Background: a robot thumb swings about one axis and lifts about another. One part joins the two.

Datum: the swing axis, at the underside of its bearing shim. x points thumbward, y to the back of the hand, z up, mm.

- The swing shaft is 5 mm thick and comes from below. Its 14 mm flange takes six M1.6 screws on a 10 mm circle.
- The lift axis passes (15, -21, 19) and runs palmward, toward -y, falling by 22°. Its shim ends 12.5 mm along it from that point. An equal shaft comes from the far side.
- Swing 0 to 90°: a stop must meet the bracket's flank, 6.6 mm thumbward of the swing axis, at 0°.
- Lift 10 to 70°: a stop runs in a groove 2.1 mm wide at a radius of 8.3 mm round the lift axis. The stop stands 40° round that axis from x, upward.
- The thumb's pad pushes with 10 N, up to 130 mm from the swing axis.
- The part is in view and gets handled. 120 a year.

Two flat seats at a fixed angle suit a bent sheet. I take 3 mm stainless 304, laser cut and bent once by 68°, since the lift axis is canted by 22°. It needs no paint where hands touch it. Edges left sharp by the laser could cut those hands, so all outer edges are rounded by 0.3 mm, while the blank is still flat.

The load gives 10 N × 130 mm = 1.3 N m. The weakest section is the foot at the swing bore, where the bore and two screw holes leave about 5.8 mm of metal: 1300 / (5.8 × 3² / 6) = 149 MPa, or 151 MPa with the edges rounded, against a yield of about 200 MPa. The upright cheek is 20 mm wide.

Bending shifts holes, so both 5.03 mm bores, the M1.6 threads and the stop holes are made after it. The inner bend radius equals the sheet's thickness.

Both stops are 2 mm dowels in tight holes. One sits in a small lobe of the foot and meets the bracket's flank. The other sits in the cheek, 8.3 mm from the lift axis, and ends the lift both ways.

CAD program (FreeCAD, mm):

```python
"""Thumb yoke. The brief's datum lies at (-1, -10.5, 24) here; the axes point the same ways."""

import math
import FreeCAD as App
import Part
from FreeCAD import Vector

PLAY = 0.03
PRESS = 0.02
STOP_GAP = 0.05  # between the end of a range and its stop
MF105_BORE = 5
ROD_PIN = 2
SHIM = 0.5
SWING_AT, LIFT_AT, CANT = (-1, -10.5), (14, -31.5, 43), 22
BOX_W = 24
LIFT_STOP = (8.3, 40)
SWING_STOP_Y = -6
SHAFT_FLANGE_D = 14
SHAFT_PCD = 10
SHAFT_SCREWS = 6
YOKE_T, YOKE_BEND, YOKE_Z, YOKE_X, YOKE_TOP = 3, 3, 21, (4, 24), 8.5
EAR_R = 6.6
EDGE_R = 0.3  # of the outer edges, which hands touch


def polar(radius, angle, about=(0, 0)):
    return about[0] + radius * math.cos(math.radians(angle)), about[1] + radius * math.sin(math.radians(angle))


def band(*circles):
    """The outline of a band laid anticlockwise round circles (x, y, radius); a negative radius is a hollow, 0 a corner."""
    normals = [math.atan2(b[1] - a[1], b[0] - a[0]) - math.acos((a[2] - b[2]) / math.dist(a[:2], b[:2])) for a, b in zip(circles, circles[1:] + circles[:1])]
    corners = []
    for k, (x, y, radius) in enumerate(circles):
        turn = (normals[k] - normals[k - 1]) % math.tau if radius > 0 else -((normals[k - 1] - normals[k]) % math.tau)
        corners.append([Vector(*polar(radius, math.degrees(normals[k - 1] + turn * f), (x, y)), 0) for f in (0, 0.5, 1)])
    edges = []
    for circle, (start, middle, end), following in zip(circles, corners, corners[1:] + corners[:1]):
        if circle[2]:
            edges.append(Part.Arc(start, middle, end).toShape())
        edges.append(Part.LineSegment(end, following[0]).toShape())
    return Part.Face(Part.Wire(edges))


def tight(diameter):
    return diameter - PRESS


def bore_from(start, way, diameter, depth):
    """A flat-bottomed hole from a point along a direction."""
    return Part.makeCylinder(diameter / 2, depth, start, way)


SHAFT_HOLES = [polar(SHAFT_PCD / 2, 30 + k * 360 / SHAFT_SCREWS) for k in range(SHAFT_SCREWS)]
YOKE_FOLD = 90 - CANT
LIFT_PLANE = App.Placement(Vector(*LIFT_AT), App.Rotation(Vector(1, 0, 0), 90 + CANT))  # Z along the lift axis
CHEEK_IN = BOX_W / 2 + SHIM
CHEEK_MID = LIFT_PLANE.multVec(Vector(0, 0, CHEEK_IN))
CHEEK_DROP = (CHEEK_MID.z - YOKE_Z - YOKE_T - YOKE_BEND * (1 - math.sin(math.radians(CANT)))) / math.cos(math.radians(CANT))  # from the lift axis down to the bend
BEND_Y = CHEEK_MID.y + CHEEK_DROP * math.sin(math.radians(CANT)) + YOKE_BEND * math.cos(math.radians(CANT))  # where the foot's flat ends
SWING_STOP = (SWING_AT[0] + EAR_R + ROD_PIN / 2 + STOP_GAP, SWING_STOP_Y)  # it meets the side of the bracket


def yoke_foot():
    left, right = YOKE_X
    return band((left, BEND_Y, 0), (right, BEND_Y, 0), (right - 4, BEND_Y + 5, 4), (*SWING_STOP, 2.6), (*SWING_AT, SHAFT_FLANGE_D / 2), (left - 2, SWING_AT[1] - 9.2, -2))


def yoke_cheek():
    left, right = (x - LIFT_AT[0] for x in YOKE_X)
    return band((left, -CHEEK_DROP, 0), (right, -CHEEK_DROP, 0), (right - 5, YOKE_TOP - 5, 5), (left + 2, YOKE_TOP - 2, 2))


def make_thumb_yoke():
    foot = yoke_foot().extrude(Vector(0, 0, YOKE_T)).translated(Vector(0, 0, YOKE_Z))
    left, right = YOKE_X
    section = [(left, YOKE_Z), (right, YOKE_Z), (right, YOKE_Z + YOKE_T), (left, YOKE_Z + YOKE_T), (left, YOKE_Z)]
    bend = Part.Face(Part.makePolygon([Vector(x, BEND_Y, z) for x, z in section]))
    bend = bend.revolve(Vector(0, BEND_Y, YOKE_Z + YOKE_T + YOKE_BEND), Vector(-1, 0, 0), YOKE_FOLD)
    cheek = yoke_cheek().extrude(Vector(0, 0, YOKE_T)).translated(Vector(0, 0, CHEEK_IN))
    cheek = cheek.transformed(LIFT_PLANE.toMatrix())
    yoke = foot.multiFuse([bend, cheek]).removeSplitter()

    top = max(yoke.Faces, key=lambda face: face.CenterOfMass.z)
    yoke = yoke.makeFillet(EDGE_R, [e for e in top.Edges if e.BoundBox.XLength > 1])  # the outline has no sharp corner, so this runs on all round both sides of the sheet

    holes = []
    for at, way in yoke_seats():
        holes.append(bore_from(at.Base, way, MF105_BORE + PLAY, YOKE_T))
        for hole in SHAFT_HOLES:
            holes.append(bore_from(at.multVec(Vector(*hole, 0)), way, 1.6, YOKE_T))
    for at, way in yoke_stops():
        holes.append(bore_from(at, way, tight(ROD_PIN), YOKE_T))
    return yoke.cut(holes)


def yoke_stops():
    """Where the dowels that stop swing and lift go in, and the ways they point."""
    return (
        (Vector(*SWING_STOP, YOKE_Z), Vector(0, 0, 1)),
        (LIFT_PLANE.multVec(Vector(*polar(*LIFT_STOP), CHEEK_IN + YOKE_T)), LIFT_PLANE.Rotation.multVec(Vector(0, 0, -1))),
    )


def yoke_seats():
    """Where the flanges of the swing shaft and the lift shaft bear, and the ways the shafts point."""
    seats = (
        App.Placement(Vector(*SWING_AT, YOKE_Z), App.Rotation()),
        LIFT_PLANE * App.Placement(Vector(0, 0, CHEEK_IN + YOKE_T), App.Rotation(Vector(1, 0, 0), 180)),
    )
    return [(at, at.Rotation.multVec(Vector(0, 0, 1))) for at in seats]


result = make_thumb_yoke()
Part.show(result)
```
